We need 150 a year of a part that hangs under the lifted housing of a wafer stage and carries the glass scale from which a fixed read head takes the height. Taking as datum the midpoint between two countersunk M5 clearance holes, 12 mm apart in the housing's 6 mm floor, the scale measures 30 mm in height, 10 mm in width and 2 mm in thickness, is centred 39 mm below the floor, and has its reading face 7 mm in front of the datum and parallel to the line of holes. The read head's stand begins 9 mm in front, the carriage deck comes no nearer than 106 mm below the floor, and the housing, which moves 5 mm up and down in clean air at 20 to 24 °C, can be stopped at 70 m/s² along the line of holes.

What matters here is a flat face at the right distance, held steadily. The scale's reading face is 7 mm in front of the screws and the glass is 2 mm thick, so the bar's face must lie at 5 mm. A plain bar 10 mm thick, centred on its screws, gives that and stays 4 mm clear of the read head's stand.

The scale ends 39 + 15 = 54 mm below the housing. The bar is 56 mm long, so the glass is backed over its full length.

Its 22 mm width lies along the direction of the hard stops. It also leaves 2.5 mm of metal outside each M5 thread. The bar weighs about 32 g, so with the scale a stop at 70 m/s² pulls with only 0.034 x 70 = 2.4 N.

The bar is milled from aluminium 6061-T6, tapped 12 mm deep in a jig, and nickel plated. The scale is glued on.

CAD program (CadQuery, mm):

```python
"""Scale bar, drawn upside down: the face that meets the housing lies on z = 0, centred on the datum, and +z points down from the floor."""

import cadquery as cq


def row(pitch, n):
    return [pitch * (i - (n - 1) / 2) for i in range(n)]


PITCH = {3: 0.5, 4: 0.7, 5: 0.8, 6: 1, 8: 1.25}
THREAD_DEPTH = {3: 8, 4: 10, 5: 12, 6: 14, 8: 14}
BAR_W = 22
BAR_T = 10
BAR_L = 56
BAR_HOLES = row(12, 2)
BAR_PLACES = [(x, 0) for x in BAR_HOLES]


def drilled(body, places, d, depth):
    return (
        body.faces("<Z")
        .workplane(origin=(0, 0, 0))
        .pushPoints(places)
        .hole(d, depth)
    )


def tapped(body, places, m):
    body = drilled(body, places, m, THREAD_DEPTH[m])
    return drilled(body, places, round(m - PITCH[m], 1), THREAD_DEPTH[m] + 3 * PITCH[m])


bar = cq.Workplane("XY").box(BAR_W, BAR_T, BAR_L, centered=(True, True, False))

result = tapped(bar, BAR_PLACES, 5)
```
